An emergency stop button and two smaller push buttons sit at the back of a robot's tower, and people will hit them. This piece carries them on the frame, so that the thin plastic skin takes no force. The datum lies on the rear faces of two 20 mm square slotted uprights, midway between them; their centres are 122.5 mm to each side. The skin's inner face is 37.5 mm behind, with inside corners of 37.5 mm radius that begin 95 mm to each side, and it has a round-ended opening of 160 × 62 mm. The stop button has a 22 mm neck and a 40 mm head, the others 19 mm necks and 22 mm heads. A palm pushes with 70 N. One goes into each of 100 robots a year.

The buttons must stand just behind the skin while the uprights are 37.5 mm further in, so I fold a hat from 2 mm aluminium sheet. Its feet lie on the uprights and its panel comes to 0.5 mm from the skin.

The two legs of the hat lie on edge to the push. Over 245 mm between the uprights, 70 N bends them with 4.3 N m; two legs of 2 × 37 mm have 913 mm³, which gives about 5 MPa. The panel hardly moves, so the skin is spared.

The feet are 260 mm wide to reach both uprights, but the legs draw in to a panel 170 mm wide, because the skin's corners are round. The stop button sits in the middle, with the small ones 55 mm to each side, so all three heads fit the opening. The 5.5 mm fixing holes let M4 screws shift a little to centre them. Yellow powder coating marks the stop panel.

CAD program (CadQuery, mm):

```python
"""Stop bracket."""

import cadquery as cq

CLEAR = {3: 3.4, 4: 4.5, 5: 5.5, 6: 6.6, 8: 9}
CUT_PLAY = 0.5  # where a laser-cut edge meets another piece
COVER_T = 2
BUTTON_D = 19
TOWER_W = 270
TOWER_L = 310
SKIN_T = 2.5
PROFILE = 20
UPRIGHT_X, UPRIGHT_Y = TOWER_W / 2 - SKIN_T - PROFILE / 2, 105
STOP_HOLE = 22.3
PANEL_X = {"reset": -55, "release": 55}  # beside the stop button
STOP_WEB, STOP_FOOT, STOP_SCREW_Z = (170, 70), (260, 106), 44
STOP_Y, UPRIGHT_BACK = TOWER_L / 2 - SKIN_T - CUT_PLAY, UPRIGHT_Y + PROFILE / 2


def make_stop_bracket():
    """Carries the stop, reset and brake release buttons across the rear uprights, so that a blow on them spares the skin. The origin is in the middle of the tower, 115 ahead of the uprights' rear faces; Y points to the rear"""
    foot, web, leg, end = UPRIGHT_BACK + COVER_T, STOP_Y - COVER_T, STOP_WEB[1] / 2, STOP_FOOT[1] / 2
    section = [
        (web, leg - COVER_T),
        (UPRIGHT_BACK, leg - COVER_T),
        (UPRIGHT_BACK, end),
        (foot, end),
        (foot, leg),
        (STOP_Y, leg),
    ]
    half = [
        (STOP_FOOT[0] / 2, UPRIGHT_BACK),
        (STOP_FOOT[0] / 2, UPRIGHT_BACK + 3 * COVER_T),
        (STOP_WEB[0] / 2, STOP_Y - 3 * COVER_T),
        (STOP_WEB[0] / 2, STOP_Y),
    ]

    # the folded sheet, its bends rounded inside and then outside
    bracket = (
        cq.Workplane("YZ")
        .polyline(section + [(y, -z) for y, z in reversed(section)])
        .close()
        .extrude(STOP_FOOT[0] / 2, both=True)
        .edges("|X and (not (<Y or >Y or <Z or >Z))")
        .fillet(COVER_T)
        .edges("|X and (<Y or >Y) and (not (<Z or >Z))")
        .fillet(2 * COVER_T)
    )

    # the legs draw in to clear the skin's corners
    outline = (
        cq.Workplane("XY")
        .polyline(half + [(-x, y) for x, y in reversed(half)])
        .close()
        .extrude(end, both=True)
    )

    stop = cq.Workplane("XZ", origin=(0, STOP_Y, 0)).circle(STOP_HOLE / 2).extrude(5)
    buttons = (
        cq.Workplane("XZ", origin=(0, STOP_Y, 0))
        .pushPoints([(x, 0) for x in PANEL_X.values()])
        .circle((BUTTON_D + 0.2) / 2)
        .extrude(5)
    )
    screws = (
        cq.Workplane("XZ", origin=(0, foot, 0))
        .rarray(2 * UPRIGHT_X, 2 * STOP_SCREW_Z, 2, 2)
        .circle(CLEAR[5] / 2)
        .extrude(5)
    )
    return bracket.intersect(outline).cut(stop).cut(buttons).cut(screws)


result = make_stop_bracket()
```
